- Body of an outdoor wall charger: a tube closed by two caps. 20,000 a year.
- Datum: x from the middle, y back from the front face, z up from the lower front edge, in mm.
- Caps seat on planes that fall 20° toward the wall, from z = 0 and 301.5 at the front. Each has a 3 mm wide gasket and six 4.2 mm tapping screws at (±30, 10.5), (±90.5, 27), (±57, 56.5).
- A carrier plate, 200 wide and 2.5 thick, slides in with its rear face at y = 17.5.
- Flat back at y = 72: hanging screws M4 at x ±50, z 152 and 240; terminal opening 86 x 120 centred at z 52; its cover's M4 screws at x ±50, z -6, 52 and 110, and at x 0, z -15 and 119; earth screw M5 at (-36.5, 52).
- Front: flush stripe 1.5 thick, x -75 to -52, and to -43 below z = 109, on 1 mm tape (23 x 292, middle at z = 150). Behind it, a radio opening 80 high and 15 wide at (-63.5, 170), and a light 21 high and 3.5 wide at (-47.5, 20).
- Load 270 N down; 25 W of heat inside. Rain, sun.
- Room: 240 wide, 80 deep.

Everything inside slides in along z, so a constant section suits the job: I extrude it in 6063-T6, mitre both ends at 20° and mill the openings.

The walls are 3 mm, which leaves the gaskets a land 2.4 mm wide. That is thin for threads, so three bands of the back are 6 mm thick, about eight turns of M4. One of them is widened to carry the earth screw, on an ear that reaches into the terminal opening; the ear's face is masked from the anodising.

Behind the stripe the wall is 4 mm. The stripe's bed and the tape's pocket together take 2.5 mm and leave 1.5 mm.

The cap screws cut their own threads in 3.4 mm ports. Each port is open on one side, so the die needs no slender closed core. Pairs of fins 3 mm apart guide the 2.5 mm carrier plate. The milled pockets have rounded corners that a cutter can follow.

The model, in CadQuery:

```python
"""Shell."""

import math
import cadquery as cq

WIDTH, DEPTH, HEIGHT, WALL = 210, 72, 301.5, 3
SIDE, BACK, FRONT_R, REAR_R = 38, 122, 20, 12
MITRE = 20
PORTS = [(s * x, y, 90 - s * a) for x, y, a in ((30, 10.5, 180), (90.5, 27, 90), (57, 56.5, 38)) for s in (1, -1)]  # x, y, way of the stem
PORT_D = 3.4
PORT_OD = 8
FIN = 2.5
PAD, PAD_X, PAD_W = 6, 50, 12  # thick bands in the back that take threads
STRIPE_X, STRIPE_W, STRIPE_WIDE, STRIPE_STEP, STRIPE_T = -75, 23, 32, 109, 1.5
TAPE, TAPE_L, TAPE_T, FRONT_T = (STRIPE_X + STRIPE_W / 2, 150), 292, 1, 4  # the stripe's tape, and the wall there
LIGHT, LIGHT_L, LIGHT_W = (-47.5, 20), 21, 3.5
RADIO, RADIO_L, RADIO_W = (TAPE[0], 170), 80, 15
CARRIER_Y = 17.5
CARRIER_T = 2.5
WINDOW, WINDOW_W, WINDOW_H, WINDOW_R = (0, 52), 86, 120, 7
EARTH = (-36.5, 52)
EAR = 14
COVER_SIDE, COVER_END = 58, 67  # screws all round, so that the cover doesn't bow off its gasket
COVER_SCREWS = [(s * PAD_X, WINDOW[1] + t * COVER_SIDE) for s in (1, -1) for t in (1, 0, -1)] + [(0, WINDOW[1] + t * COVER_END) for t in (1, -1)]
STUDS = [(s * PAD_X, z) for s in (1, -1) for z in (152, 240)]


def outline(inset=0):
    """The housing's section."""
    half = [(WIDTH / 2, 0), (WIDTH / 2, SIDE), (BACK / 2, DEPTH)]
    points = half + [(-x, y) for x, y in half[::-1]]
    s = (
        cq.Sketch()
        .polygon(points + points[:1])
        .vertices("not <Y").fillet(REAR_R)
        .reset()
        .vertices("<Y").fillet(FRONT_R)
        .reset()
    )
    wire = s.faces().val().outerWire()
    return wire.offset2D(-inset)[0] if inset else wire


def room_outline():
    """The hollow inside, with its pads, rails and screw ports"""
    rail_y, rail_step = CARRIER_Y - CARRIER_T / 2, CARRIER_T + 0.5 + FIN
    room = (
        cq.Sketch()
        .face(outline(WALL))
        .push([(STRIPE_X + STRIPE_WIDE / 2, 0)])
        .rect(STRIPE_WIDE + 8, 2 * FRONT_T, mode="s")
        .push([(PAD_X, DEPTH), (0, DEPTH), (-PAD_X, DEPTH)])
        .rect(PAD_W, 2 * PAD, mode="s")
        .push([(EARTH[0], DEPTH)])
        .rect(EAR + 2, 2 * PAD, mode="s")
        .push([(s * WIDTH / 2, rail_y + t * rail_step / 2) for s in (1, -1) for t in (1, -1)])
        .rect(18, FIN, mode="s")
        .push([cq.Location((x, y, 0), (0, 0, 1), way) for x, y, way in PORTS])
        .circle(PORT_OD / 2, mode="s")
        .polygon([(0, -FIN / 2), (14, -FIN / 2), (14, FIN / 2), (0, FIN / 2), (0, -FIN / 2)], mode="s")
        .circle(PORT_D / 2)
        .polygon([(0, 0), (-4.5, 2.6), (-4.5, -2.6), (0, 0)])
        .reset()
        .clean()
    )
    face = room.faces().val()
    return face.fillet2D(0.5, [v for v in face.Vertices() if is_corner(face, v)]).outerWire()


def is_corner(face, vertex):
    a, b = [e.tangentAt(t) for e in face.Edges() for t in (0, 1) if (e.positionAt(t) - vertex.Center()).Length < 1e-4]
    return abs(a.dot(b)) < 0.99


def stripe():
    left, narrow, wide = STRIPE_X - 0.2, STRIPE_X + STRIPE_W + 0.2, STRIPE_X + STRIPE_WIDE + 0.2
    return (
        cq.Workplane("XZ")
        .polyline([(left, -5), (wide, -5), (wide, STRIPE_STEP), (narrow, STRIPE_STEP + wide - narrow), (narrow, HEIGHT + 5), (left, HEIGHT + 5)])
        .close()
        .extrude(-STRIPE_T)
        .edges("|Y").edges("not(<Z or >Z)").fillet(4.5)
    )


def tape():
    return (
        cq.Workplane("XZ")
        .pushPoints([TAPE])
        .rect(STRIPE_W + 0.4, TAPE_L + 0.4)
        .extrude(-STRIPE_T - TAPE_T)
        .edges("|Y").fillet(4.5 + 0.2)
    )


def window():
    """The terminal window, with an ear for the earth screw"""
    ear = (
        cq.Workplane("XZ", origin=(0, DEPTH, 0))
        .pushPoints([(EARTH[0] - EAR / 2, EARTH[1])])
        .slot2D(2 * EAR, EAR)
        .extrude(PAD + 1)
    )
    return (
        cq.Workplane("XZ", origin=(0, DEPTH, 0))
        .pushPoints([WINDOW])
        .rect(WINDOW_W, WINDOW_H)
        .extrude(PAD + 1)
        .edges("|Y").fillet(WINDOW_R)
        .cut(ear)
        .edges("|Y").edges("<X").edges("not(<Z or >Z)").fillet(6.4)
    )


# the length between the two mitres
slope = math.tan(math.radians(MITRE))
mitred = (
    cq.Workplane("YZ")
    .polyline([(y, z - y * slope) for y, z in ((-DEPTH, 0), (2 * DEPTH, 0), (2 * DEPTH, HEIGHT), (-DEPTH, HEIGHT))])
    .close()
    .extrude(WIDTH, both=True)
)

slots = (
    cq.Workplane("XZ")
    .pushPoints([RADIO]).slot2D(RADIO_L, RADIO_W, 90)
    .pushPoints([LIGHT]).slot2D(LIGHT_L + 0.5, LIGHT_W + 0.5, 90)
    .extrude(-PAD)
)

screws = (
    cq.Workplane("XZ", origin=(0, DEPTH, 0))
    .pushPoints(COVER_SCREWS + STUDS).circle(2)  # M4
    .pushPoints([EARTH]).circle(2.5)  # M5
    .extrude(PAD + 1)
)

result = (
    cq.Workplane("XY")
    .newObject([outline(), room_outline()])
    .toPending()
    .extrude(HEIGHT + 2 * DEPTH)
    .translate((0, 0, -DEPTH))
    .intersect(mitred)
    .cut(stripe())
    .cut(tape())  # the tape's pocket stops short of the gaskets
    .cut(slots)
    .cut(window())
    .cut(screws)
)
```
